This is the left fork of a pallet stacker, seen from the heel toward the tip; 150 a year. Take x from the heel plate's front face and z down from the fork's upper face. The fork carries 7.4 kN at x = 600, and three times that in the proof test. A separate tip starts at x = 974.

Two bars, each 15 thick and 71 deep at the heel, share the load. They stand 54 to 69 from the fork's centre line. The right one reaches up to the upper face as far as x = 364, the left one to x = 80. At the back there is an 8 mm heel plate, and behind it a beam 50 deep, its underside at z = 0. A tube 8 across, for the lead of the tip's sensor, runs from the heel plate along the right-hand side of the right bar, its axis at z = 9, and crosses over that bar into the channel between x = 388 and 432.

Lowered, the face is 80 above the floor, over a fixed leg 94 wide and 70 high. A roller in the leg, 76 across and 66 wide, has its axis at x = 672. Pallet openings are 100 high.

Only 10 mm lie between the leg's top and the fork's face, so the fork is a channel that drops over the leg: 5 mm S355, laser-cut flat and pressed, 148 wide, with an inside radius of 10.

The walls are 71 deep at the heel, like the bars, and clear the floor by 9. They taper to 61 and then 36 as the bending falls off. Slots in the corners let the bars rise to the upper face. They end at x = 434 on the right, 70 past the bar's high part to let the tube in, and at 84 on the left, which makes this fork handed.

Between the slots the top runs on through the heel plate as a tongue under the beam, and the walls run on as tails 46 long. So the full depth is anchored. With the bars, 7.4 kN × 0.608 m gives about 111 MPa at the heel's lower edge.

The roller's top stands 1 mm above the lowered plate's underside, so a window of 64 x 76 is cut over it.

CAD program (build123d, mm):

```python
"""Left fork. The brief's x = 0 is x = 436 here; z points up from the fork's upper face, and y to the left from its centre line."""

from build123d import *

SIDES = (-1, 1)
CUT = Mode.SUBTRACT
EDGE_R = 0.5  # cut edges that a hand meets are brushed round before painting
ROLLER_X = 1108
HEEL_X = 436
HEEL_T = 8
BEAM_W = 50
BEAM_BACK = HEEL_X - HEEL_T
BEAM_FRONT = BEAM_BACK - BEAM_W
FORK_W, FORK_T, FORK_BEND, FORK_DEEP, FORK_SHALLOW = 148, 5, 10, 61, 36
FORK_TAPER = 780
FORK_END = 1410
WINDOW_L, WINDOW_W = 64, 76  # centred on the load roller
RIB_T = 15
RIB_DEEP, RIB_HEEL = 71, 500  # bars and channel are deepest at the heel, and share one lower edge
TAIL_X = 390
SLOT_END, SLOT_SHORT, SLOT_LOW, SLOT_R = 870, 520, 20, 4  # where the slots for the inner and the outer bar end, how far down the walls they reach, and their corner radius


def window(x0, x1, y0, y1, r, mode=CUT):
    with Locations(((x0 + x1) / 2, (y0 + y1) / 2)):
        RectangleRounded(abs(x1 - x0), abs(y1 - y0), r, mode=mode)


def outline(points, mode=Mode.ADD):
    """A polygon in the open sketch; a third number rounds that corner."""
    face = Face(Wire.make_polygon([p[:2] for p in points]))
    for x, y, r in (p for p in points if len(p) == 3):
        face = face.fillet_2d(r, [face.vertices().sort_by_distance((x, y, 0))[0]])
    add(face if face.normal_at().Z > 0 else -face, mode=mode)


def mirrored(half):
    """A whole outline from its half at y > 0."""
    return [*half, *[(p[0], -p[1], *p[2:]) for p in half[::-1]]]


def round_cut_edges(sheet, r):
    """Rounds the rims of both sides of a sheet piece, but for its round holes; with r = 0 they stay as the laser leaves them."""
    if r:
        rest, edges = list(sheet.faces().sort_by(SortBy.AREA)), []
        for _ in SIDES:
            side = [rest.pop()]  # the largest face, and all that run on from it through the bends
            for face in side:
                for edge in face.edges():
                    edges.append(edge)
                    onward = [f for f in rest if edge in f.edges() and f.normal_at(edge @ 0.5).dot(face.normal_at(edge @ 0.5)) > 0.999]
                    side += onward
                    rest = [f for f in rest if f not in onward]
        fillet([e for e in edges if edges.count(e) == 1 and not e.is_closed], r)


TONGUE_HALF = FORK_W / 2 - FORK_T - RIB_T - 0.5


def make_fork(edge=EDGE_R):  # the right fork, which the last line mirrors into the left one; between the bars' slots its top runs on through the heel plate as a tongue, which is welded to the beam and along both bars
    out, inner = FORK_W / 2, FORK_W / 2 - FORK_T
    with BuildPart() as p:
        with BuildSketch(Plane.YZ.offset(HEEL_X)):
            outline([(-out, -RIB_DEEP), (-out, 0, FORK_BEND + FORK_T), (out, 0, FORK_BEND + FORK_T), (out, -RIB_DEEP),
                     (inner, -RIB_DEEP), (inner, -FORK_T, FORK_BEND), (-inner, -FORK_T, FORK_BEND), (-inner, -RIB_DEEP)])
        extrude(amount=FORK_END - HEEL_X)
        for s, end in zip(SIDES, (SLOT_SHORT, SLOT_END)):
            with BuildSketch():
                window(BEAM_BACK, end, s * TONGUE_HALF, s * FORK_W, SLOT_R, Mode.ADD)
            extrude(amount=-FORK_T - FORK_BEND, mode=CUT)
            with BuildSketch(Plane.XZ):
                window(BEAM_BACK, end, -SLOT_LOW, -FORK_T - 1, SLOT_R, Mode.ADD)
            extrude(amount=-s * FORK_W, mode=CUT)
        with BuildSketch():
            outline(mirrored([(BEAM_FRONT, TONGUE_HALF, 5), (HEEL_X, TONGUE_HALF)]))
        extrude(amount=-FORK_T)
        for s in SIDES:
            with BuildSketch(Plane.XZ.offset(s * inner)):
                outline([(TAIL_X, -SLOT_LOW, 5), (TAIL_X, -RIB_DEEP, 5), (HEEL_X, -RIB_DEEP), (HEEL_X, -SLOT_LOW)])
            extrude(amount=s * FORK_T)
        with BuildSketch(Plane.XZ):
            outline([(RIB_HEEL, -RIB_DEEP), (FORK_TAPER, -FORK_DEEP), (FORK_END, -FORK_SHALLOW), (FORK_END, -RIB_DEEP)])
        extrude(amount=FORK_W, both=True, mode=CUT)
        with BuildSketch():
            window(ROLLER_X - WINDOW_L / 2, ROLLER_X + WINDOW_L / 2, -WINDOW_W / 2, WINDOW_W / 2, 3, Mode.ADD)
        extrude(amount=-FORK_T, mode=CUT)
        round_cut_edges(p.part, edge)
    return p.part


edge = EDGE_R

result = mirror(make_fork(edge), Plane.XZ)
```
